A robot's front axle swings 2° each way about a lengthwise pin. Please design the piece that carries the pin's bushes in the axle's tube.

The tube is S355, 30 mm wide along the pin and 50 mm high, with 2 mm walls. It will be drilled through at mid-height to suit your piece. From each end comes a flanged bush, 16 mm outside, 11 mm long in its seat, with a flange 22 mm across and 1 mm thick. At the locating pivot, the flanges run between two thrust faces 38 mm apart, and the axle may have up to 0.5 mm of end play there.

A sill at full speed puts an estimated 4 kN across the pin and 3 kN along it. Two of these sit in line, 130 mm apart, and must let the axle swing freely. We build 40 a year.

Thin tube walls can't hold a bush, so a turned steel sleeve passes through both and is welded to each. Mild steel S235 welds readily to the tube.

Length follows from the thrust faces: 38 less two 1 mm flanges and 0.4 mm of play leaves 35.6 mm. The ends stand 2.8 mm out of the tube on each side, which gives the fillet weld a corner to sit in.

Outside it measures 20.9 mm, for a 21 mm hole. That leaves 2.45 mm of wall round the finished 16 mm bore. The tube's walls then see 4,000 / (2 × 2 × 20.9) = 48 MPa of bearing pressure.

Welding pulls the bore out of round and out of line, so it is finished after welding. Turned to 16 mm at once, it would leave no metal for that, so it is turned to 15 mm, which leaves 0.5 mm a side. A reamer alone would follow the crooked hole, so once both pieces are welded into the axle, their bores are bored in one setting and then reamed to 16 H7. Chamfers out to 17 mm across, 0.5 mm on the finished bore, lead the bushes in at both ends.

CAD program (CadQuery, mm):

```python
"""Pivot boss."""

import cadquery as cq

LEAD_IN = 0.5
BOSS_HOLE = 21
BOSS_HALF = 17.8
BUSH_D = 16
BOSS_BORE = 15  # as turned; once both bosses are welded in, they are bored in one setting and reamed to BUSH_D H7

boss = (
    cq.Workplane("XY")
    .cylinder(2 * BOSS_HALF, (BOSS_HOLE - 0.1) / 2)
    .faces("<Z or >Z")
    .edges()
    .chamfer(LEAD_IN)
    .faces(">Z")
    .workplane(origin=(0, 0, BOSS_HALF))
    .hole(BOSS_BORE)
)

# The bore's ends are coned, so that a lead-in is left after reaming
boss = (
    boss.faces("<Z or >Z")
    .edges(cq.selectors.RadiusNthSelector(0))
    .chamfer((BUSH_D - BOSS_BORE) / 2 + LEAD_IN)
)

result = boss
```
